Under the 1.21 mm steel roof of a portable chiller, a beam must take the pull of a carrying handle and pass it to the case's side walls, whose inner faces are 287.6 mm apart. The handle pulls up with 350 N, shared by two M6 screws 86 mm to either side of the centreline; the roof has a seam 128 mm right of centre, which the beam must bridge, and pipes leave 27 mm of height below the roof. There are two beams in a machine, 6,000 a year, and one of them also holds a clinched M4 earth stud 112 mm right of centre.

The pull has to reach the side walls without bending the thin roof. Each screw brings 175 N at 58 mm from the wall, so the beam sees 175 × 58 = 10,150 N·mm. A flat strip 40 mm wide and 1.21 mm thick has a section modulus of 9.8 mm³ and would fold at over 1,000 MPa. Bent to a channel 40 mm wide and 20 mm deep, the same sheet has about 247 mm³ at the screw holes, and the stress falls to 41 MPa. A tab 20 mm high is bent down at each end and spot welded to the wall, so the pull loads those welds in shear and does not peel the roof. The web is welded to the roof on both sides of the seam. Steel is punched, bent and welded with the case, then powder coated. Both beams have the 4 mm hole for the earth stud, so one shape serves.

The model, in CadQuery:

```python
"""Handle beam. Under the roof, it carries a handle's pull through its end tabs into the sides."""

import cadquery as cq

WIDTH = 290
T = 1.21  # all sheet steel; the inside radius of bends is the same
HANDLE_PITCH = 172
BEAM_W, BEAM_H = 40, 20
BEAM_EARTH_X = 112


def folded(length, width):
    """Bent sheet along x, open below, with its top at z = 0."""
    base = cq.Workplane("XY", origin=(0, 0, -BEAM_H))
    outside = (
        base.box(length, width, BEAM_H, centered=(True, True, False))
        .edges("|X and >Z")
        .fillet(2 * T)
    )
    inside = (
        base.box(length, width - 2 * T, BEAM_H - T, centered=(True, True, False))
        .edges("|X and >Z")
        .fillet(T)
    )
    return outside.cut(inside)


x, y = WIDTH / 2 - 1.5 * T, (BEAM_W - T) / 2
sides = folded(2 * x - 3 * T, 2 * y + T)
ends = folded(2 * y - 3 * T, 2 * x + T).rotate((0, 0, 0), (0, 0, 1), 90)

result = (
    sides.union(ends)
    .faces(">Z")
    .workplane(origin=(0, 0, 0))
    .pushPoints([(s * HANDLE_PITCH / 2, 0) for s in (-1, 1)])
    .hole(6.6)
    .pushPoints([(BEAM_EARTH_X, 0)])
    .hole(4)
)
```
